A powered arm prosthesis is switched on and off by a fingertip press on a key in its forearm panel, and the key must also close its hole against sweat. Measured from the panel's face, the key sits on a floor 0.5 mm down and 1.5 mm thick with a 7 mm hole; a film round it leaves an 8.3 mm opening, and the switch's plunger stands 3.0 mm down on the hole's axis. The key must be easy to feel, must not press the switch at rest, and is needed 250 times a year.

One piece of NBR can be seal, spring and plunger together, so no separate return spring or gasket is needed. It is pressed in a two-part mould that parts under the rim.

The head is 8 mm across, which leaves 0.15 mm a side in the film and a ledge 0.5 mm wide to bond to the floor round the 7 mm hole. It stands 0.5 mm proud so that a finger finds it, and its edge slopes in to 7 mm.

The stem ends 2.7 mm below the panel's face, 0.3 mm short of the plunger, so the switch stays free at rest. It tapers from 3.2 to 3.0 mm, which lets it draw from the mould. Between stem and hole a ring 1.9 mm wide and 1 mm thick is left to flex.

The part in OpenSCAD (millimetres):

```openscad
// Power key. A rubber key: its rim is bonded to the bezel, and its stem presses the switch on the board.

$fn = 96;

BOARD_T = 1;
PANEL_BOARD_Z = -9;
SWITCH_H = 5;
KEY_GAP = 0.3;
BUTTON_D = 8;
MEMBRANE = [34, 15, 0.5];

stem = PANEL_BOARD_Z + BOARD_T + SWITCH_H + KEY_GAP;

// A piece turned about z from its half section (diameter, z).
module turned(profile) {
    rotate_extrude()
        polygon([for (p = profile) [p[0] / 2, p[1]]]);
}

turned([
    [0, stem],
    [3, stem],
    [3.2, -MEMBRANE[2]],
    [BUTTON_D, -MEMBRANE[2]],
    [BUTTON_D, 0.1],
    [BUTTON_D - 1, 0.5],
    [0, 0.5]
]);
```
